On the lifting head of a mast, a chain sheave and a light cable pulley sit side by side on one stepped shaft. The pulley must be held away from the sheave's bearing and still turn freely.

From the end face of the shaft's 35 mm journal, going outward:
- the sheave's bearing ends level with this face. Its inner ring is 43.6 mm across and stands still; the outer ring begins at 44.2 mm and is set back by 0.5 mm;
- a 19.9 mm shaft end continues for 35.5 mm, closed by a fixed washer;
- the pulley is 28 mm wide, and its middle should run about 21 mm out.

Side forces are only those of a cable that runs slightly askew. It works indoors and must not rust. 300 a year.

With the pulley's middle at 21 mm, its inner face lies 7 mm from the journal. I make the ring 6.7 mm long. Together with the pulley's 28 mm that leaves 0.8 mm of the 35.5 free, so the washer never clamps the pulley.

The outside is 44 mm. That covers the bearing's inner ring and keeps it on its journal, but doesn't reach the outer ring, which is also set back. The bore of 20.1 mm slides on the 19.9 mm shaft end.

It is turned from C45 bar with 0.4 mm chamfers and zinc plated. Steel gives the plastic or metal pulley a hard, flat face to run against.

The part in build123d (millimetres):

```python
"""Pulley spacer."""

import math
from build123d import *

SHEAVE_W = 36
CHAIN_Y = 69
PULLEY_Y = 108
PULLEY_W = 28


def sin(degrees):
    return math.sin(math.radians(degrees))


def tan(degrees):
    return math.tan(math.radians(degrees))


class Outline(BaseSketchObject):
    """A polygon of corners (x, y), (x, y, radius) or (x, y, -chamfer)."""

    def __init__(self, *corners, mode=Mode.ADD):
        points, spans = [Vector(c[0], c[1]) for c in corners], []
        for k, (corner, point) in enumerate(zip(corners, points)):
            size = corner[2] if len(corner) > 2 else 0
            a, b = (points[k - 1] - point).normalized(), (points[(k + 1) % len(points)] - point).normalized()
            half = math.degrees(math.acos(max(-1, min(1, a.dot(b))))) / 2
            reach = size / tan(half) if size > 0 else -size
            crown = [point + (a + b).normalized() * (size / sin(half) - size)] if size > 0 else []
            spans.append([point + a * reach, *crown, point + b * reach])
        edges = []
        for span, following in zip(spans, spans[1:] + spans[:1]):
            if len(span) == 3:
                edges.append(Edge.make_three_point_arc(*span))
            elif (span[0] - span[1]).length > 1e-6:
                edges.append(Edge.make_line(*span))
            if (span[-1] - following[0]).length > 1e-6:
                edges.append(Edge.make_line(span[-1], following[0]))
        face = Face(Wire(edges))
        super().__init__(face if face.normal_at().Z > 0 else -face, 0, None, mode)


def span(x0, x1, y0, y1, mode=Mode.ADD, radius=0):
    Outline((x0, y0, radius), (x1, y0, radius), (x1, y1, radius), (x0, y1, radius), mode=mode)


def turned(*corners):
    """A half section (radius, z) for revolve."""
    with BuildSketch(Plane.XZ) as section:
        Outline(*corners)
    return section.sketch


outer = 44
inner = 20.1
length = PULLEY_Y - PULLEY_W / 2 - CHAIN_Y - SHEAVE_W / 2 - 0.3
lead = 0.4

with BuildPart() as sleeve:
    revolve(turned((inner / 2, 0, -lead), (outer / 2, 0, -lead), (outer / 2, length, -lead), (inner / 2, length, -lead)), Axis.Z)

result = sleeve.part
```
